Please design the drawer that carries a vehicle's power electrics, 60 a year. It is wired on a bench and then pushed in from the side. Datum: bay centre, vehicle centre line, runner top.

Two runners guide it between uprights 334 mm apart, with shelves 26 mm wide. The side wall's outer face is at 345 mm; its window is 334 mm wide, with M6 threads at ±178 mm, 40 mm up.

It carries 4.5 kg: two drives 150 × 45, four contactors 56 × 56, a fuse block 120 × 50, a fuse holder 80 × 40, two units 80 × 36 and one 70 × 40. Each has two M4 × 6 screws, 8 mm beyond its ends, through feet 3.5 mm thick. A plug 256 × 30 mm, held the same way, must face inward at 32 mm, centred. Nothing may drag on the runners. Fuses should be reachable from the window.

The tray has to slide, carry a light load and push its own plug home. One piece of 3 mm galvanised sheet does this, laser cut with a single bend. The floor is 330 mm wide, which leaves 2 mm on each side, and starts at 32 mm, flush with the plug's face.

The front stands 54 mm high and lies on the wall's outer face, so it sets how far the plug goes in. Two ears widen it to 384 mm, past the window. Their holes are 7.6 mm for M6, so the tray can settle where the plug puts it. A hand hole of 100 × 26 mm serves to pull it out.

The units screw into M4 threads in the floor. A 6 mm screw reaches 2.5 mm past the foot, so its tip ends inside the 3 mm sheet and cannot scrape a runner. That is only 3.5 turns, so the screws are tightened lightly. The fuse block stands nearest the front.

CAD program (build123d, mm):

```python
"""Power tray."""

import math
from functools import cache
from build123d import *

HALF_WIDTH = 465
WALL_DEPTH = 120
CORE_Y = HALF_WIDTH - WALL_DEPTH
BAY_X = 338
BAY_W = 334
DRAWER_W = BAY_W - 4
TRAY_Y, TRAY_T, TRAY_FRONT, TRAY_EAR, TRAY_GRIP, TRAY_GRIP_AT = 32, 3, 54, 28, (100, 26), (-75, 31)
TRAY_SCREWS = [(s * 178, TRAY_FRONT - TRAY_EAR / 2) for s in (-1, 1)]
RACK = (256, 30, 50)
RACK_PLUG_Y = TRAY_Y + RACK[1] / 2
POWER_UNITS = {"Servo drive": (150, 45, 110, 6, [(270, 100), (270, 155)]), "Minus bar": (80, 36, 30, 6, [(428, 155)]), "Precharge unit": (70, 40, 40, 3, [(428, 100)]),
               "Contactor": (56, 56, 70, 6, [(303, 215), (217, 215), (303, 277), (217, 277)]), "Input diodes": (80, 36, 40, 5, [(428, 205)]),
               "Branch fuses": (120, 50, 40, 11, [(426, 312)]), "Fuse holder": (80, 40, 35, 4, [(428, 255)]), "Power plug": (*RACK, 26, [(BAY_X, RACK_PLUG_Y)])}
UNIT_EAR = 8
CLEAR = {3: 3.4, 4: 4.5, 5: 5.5, 6: 6.6, 8: 9, 10: 11, 12: 13.5}
X, Y, Z = Vector(1, 0, 0), Vector(0, 1, 0), Vector(0, 0, 1)
HANGING = (Align.CENTER, Align.CENTER, Align.MAX)


def on(x, y, z, up=Z, along=None):
    """A place whose z axis is up and whose x axis is along."""
    return Plane((x, y, z), x_dir=along or (Y if abs(Vector(up).X) > 0.9 else X), z_dir=up).location


def upright(depth):
    """An upright plane at y = depth: its x runs along x, its y up, and its z toward -y, which at the tray's front is inward."""
    return on(0, depth, 0, -Y)


def moved(spots, x, y, turn=0):
    c, s = math.cos(math.radians(turn)), math.sin(math.radians(turn))
    return [(x + u * c - v * s, y + u * s + v * c) for u, v in spots]


def outline(corners):
    """A sketch through corners (x, y) or (x, y, radius)."""
    points = [c[:2] for c in corners]
    clockwise = sum(a[0] * b[1] - b[0] * a[1] for a, b in zip(points, points[1:] + points[:1])) < 0
    with BuildSketch() as sketch:
        Polygon(*(points[::-1] if clockwise else points), align=None)
        for x, y, radius in (c for c in corners if len(c) > 2):
            fillet(sketch.vertices().sort_by_distance((x, y, 0))[0], radius)
    return sketch.sketch


def rounded_plate(length, width, radius):
    with BuildSketch() as sketch:
        RectangleRounded(length, width, radius)
    return sketch.sketch


def beside(points, distance, closed=False):
    """The corners of a path moved to its left."""
    result, count = [], len(points)
    for k, point in enumerate(points):
        here = Vector(point[:2])
        ways = [(here - Vector(points[k - 1][:2])).normalized()] if k or closed else []
        ways += [(Vector(points[(k + 1) % count][:2]) - here).normalized()] if k < count - 1 or closed else []
        a, b = Z.cross(ways[0]), Z.cross(ways[-1])
        corner = here + (a + b) * (distance / (1 + a.dot(b)))
        result.append((corner.X, corner.Y))
    return result


def bent(path, thickness, radius):
    """The section of a sheet that is bent along this middle line, with that inside radius."""
    sides = []
    for side in (1, -1):
        corners = beside(path, side * thickness / 2)
        for k in range(1, len(path) - 1):
            turn = (Vector(path[k]) - Vector(path[k - 1])).cross(Vector(path[k + 1]) - Vector(path[k])).Z
            corners[k] += (radius if turn * side > 0 else radius + thickness,)
        sides += corners[::side]
    return outline(sides)


def along_x(section, length):
    """Extrudes a section in y and z evenly to both sides."""
    extrude(Plane.YZ.offset(-length / 2) * section, amount=length, dir=X)


def holes(place, spots, diameter, depth):
    """Holes that go down from a plane."""
    with Locations(*[place * Pos(x, y) for x, y in spots]):
        Cylinder(diameter / 2, depth, align=HANGING, mode=Mode.SUBTRACT)


def unit_ears(length):
    return [(s * (length / 2 + UNIT_EAR), 0) for s in (-1, 1)]


def unit_screws(units):
    return [spot for length, _, _, _, places in units.values() for place in places for spot in moved(unit_ears(length), *place)]


def tray(units, side):
    """A drawer whose front has a hand hole, and two ears that lie on the side wall."""
    y, z = side * (CORE_Y + TRAY_T / 2), TRAY_T / 2
    front, (ear_x, ear_z) = upright(y - TRAY_T / 2), TRAY_SCREWS[1]
    along_x(bent([(side * TRAY_Y, z), (y, z), (y, TRAY_FRONT)], TRAY_T, TRAY_T), DRAWER_W)
    extrude(front * Pos(0, ear_z) * rounded_plate(2 * ear_x + TRAY_EAR, TRAY_EAR, 6), amount=-TRAY_T)
    extrude(front * Pos(*TRAY_GRIP_AT) * rounded_plate(*TRAY_GRIP, 12), amount=-TRAY_T, mode=Mode.SUBTRACT)
    holes(front, TRAY_SCREWS, CLEAR[6] + 1, TRAY_T)
    holes(Pos(0, 0, TRAY_T), moved(unit_screws(units), -BAY_X, 0), 4, TRAY_T)


@cache
def make_power_tray():
    with BuildPart() as part:
        tray(POWER_UNITS, 1)
    return part.part


result = make_power_tray()
```
